A waterproof servo needs a cover for its underside that also holds and cools the control board. Heights are from the case's bottom rim, 59.4 × 29.5 mm, and x from its middle. The case's lip, 56.38 × 26.88 mm and centred on x = 0.15, reaches 1.0 mm below the rim with a 0.6 mm O-ring round it. At the +x end the lead's rubber grommet fills an 8.6 mm wide notch in lip and rim; its foot stands 0.2 mm below the rim, for the cover to squeeze. Four M2.5 × 40 button-head screws at ±26.3, ±11.4, with heads 4.7 mm across and 1.4 high and 2.5 × 0.6 mm O-rings, must reach 4 mm into threads that begin 32.6 mm above the rim. The board, 28 × 26.7 × 1 mm from x = -1, has 2 mm corner radii and its two corners at the +x end cut off by 6.5 mm, clear of the screws. It is pressed up against the lip by a soft pad of 25 × 21.6 × 2 mm, with 7 mm corner radii, at x = 12.8. At x = -14.6 a 24 mm motor reaches 1.5 mm below the rim, and its end boss 2.9 mm. The servo must stand immersion to IP67, and 3,000 are made a year.

Everything here is a shallow step at its own height, which suits milling from flat 6061-T6 bar in two set-ups. Aluminium also carries the board's heat away; the finish is black anodising.

The cover is 5.0 mm thick and seats on the case's rim. Its recess is 1.15 mm deep, so the lip ends 0.15 mm clear and cannot hold the joint open. A 0.45 mm rebate squeezes the O-ring 25%.

The pad's seat leaves 1.7 mm under the board for a 2 mm pad, which pushes the board up against the lip. The board's ledge lies 0.15 mm lower, so it does not take that load. The tray floor clears the motor's boss by 0.6 mm.

The tray has round ends, which leaves the corners solid for the screws. Their heads lie in notches 1.7 mm deep and end 0.3 mm inside the underside. Each O-ring has a 4.0 mm seat, 0.45 mm deep, which the head covers.

The model, in build123d:

```python
"""Bottom cover. Origin: the middle of the underside."""

from build123d import *

LENGTH = 59.4
WIDTH = 29.5
CORNER_R = 0.7
LOW_SEAM_Z = 5.0
EDGE_BREAK = 0.15
SCREW_X = 26.3
SCREW_Y = 11.4
SCREW_D = 2.5
SCREW_HOLE = 2.7
NOTCH_R, NOTCH_Z = 2.4, 1.7
JOINT_X, JOINT_L, JOINT_W, JOINT_R = 0.15, 56.5, 27, 1.8
LIP_H = 1.0
REBATE_W = 0.75
REBATE_DEPTH = 0.45
SCREW_SEAT_D = SCREW_D + 2 * REBATE_W
LIP_END_PLAY = 0.15  # the bottom cover seats on its rim, and the lip ends clear of the recess
TRAY_L, TRAY_W, TRAY_Z, PAD_SEAT_Z = 55, 25.2, 1.5, 1.3
LEDGE_Z = 2.85  # clear of the thickest board: the pad holds the board up against the lip
BOARD_X = -1
BOARD_L = 28
BOARD_W = 26.7
BOARD_CUT = 6.5
BOARD_R = 2
BOARD_PLAY = 0.15
PAD_X, PAD_L, PAD_W, PAD_T, PAD_R, PAD_PLAY = 12.8, 25, 21.6, 2, 7, 0.2
CASE_Z = LOW_SEAM_Z - LIP_H
SCREWS = [(i * SCREW_X, j * SCREW_Y) for i in (-1, 1) for j in (-1, 1)]
UP = (Align.CENTER, Align.CENTER, Align.MIN)


def rim_at(part, z):
    """The outer edges of the largest flat face at that height."""
    return part.faces().filter_by(Plane.XY).filter_by_position(Axis.Z, z - 1e-3, z + 1e-3).sort_by(SortBy.AREA)[-1].outer_wire().edges()


def joint_sketch(grow=0):
    with BuildSketch() as joint:
        with Locations((JOINT_X, 0)):
            RectangleRounded(JOINT_L + 2 * grow, JOINT_W + 2 * grow, JOINT_R + grow)
    return joint.sketch


def board_sketch(grow=0):
    with BuildSketch() as board:
        Rectangle(BOARD_L, BOARD_W, align=(Align.MIN, Align.CENTER))
        chamfer(board.vertices().group_by(Axis.X)[-1], BOARD_CUT)
        fillet(board.vertices(), BOARD_R)
        if grow:
            offset(amount=grow)
    return board.sketch


def pad_sketch(grow=0):
    with BuildSketch() as pad:
        RectangleRounded(PAD_L + 2 * grow, PAD_W + 2 * grow, PAD_R + grow)
    return pad.sketch


def notch_sketch():
    """The four corner notches in which the screw heads lie."""
    reach = 4 * NOTCH_R
    with BuildSketch() as notches:
        with Locations(*[(x + (reach / 2 - NOTCH_R) * x / SCREW_X, y + (reach / 2 - NOTCH_R) * y / SCREW_Y) for x, y in SCREWS]):
            RectangleRounded(reach, reach, NOTCH_R)
    return notches.sketch


with BuildPart() as cover:
    with BuildSketch():
        RectangleRounded(LENGTH, WIDTH, CORNER_R)
    extrude(amount=LOW_SEAM_Z)
    chamfer(rim_at(cover, LOW_SEAM_Z), EDGE_BREAK)
    extrude(notch_sketch(), amount=NOTCH_Z, dir=(0, 0, 1), mode=Mode.SUBTRACT)

    # O-ring rebate, recess for the lip, ledge for the board, tray and seat for the pad
    with BuildSketch(Plane.XY.offset(LOW_SEAM_Z)):
        add(joint_sketch(REBATE_W))
    extrude(amount=-REBATE_DEPTH, mode=Mode.SUBTRACT)
    with BuildSketch(Plane.XY.offset(LOW_SEAM_Z)):
        add(joint_sketch())
    extrude(amount=-LIP_H - LIP_END_PLAY, mode=Mode.SUBTRACT)
    with BuildSketch(Plane.XY.offset(LEDGE_Z)):
        with Locations((BOARD_X, 0)):
            add(board_sketch(BOARD_PLAY))
    extrude(amount=CASE_Z - LEDGE_Z, mode=Mode.SUBTRACT)
    with BuildSketch(Plane.XY.offset(TRAY_Z)):
        SlotOverall(TRAY_L, TRAY_W)
    extrude(amount=LOW_SEAM_Z, mode=Mode.SUBTRACT)
    with BuildSketch(Plane.XY.offset(PAD_SEAT_Z)):
        with Locations((PAD_X, 0)):
            add(pad_sketch(PAD_PLAY))
    extrude(amount=PAD_T, mode=Mode.SUBTRACT)

    # Screw holes with seats for their O-rings
    with Locations(*SCREWS):
        Cylinder(SCREW_HOLE / 2, LOW_SEAM_Z, align=UP, mode=Mode.SUBTRACT)
        Cylinder(SCREW_SEAT_D / 2, NOTCH_Z + REBATE_DEPTH, align=UP, mode=Mode.SUBTRACT)

result = cover.part
```
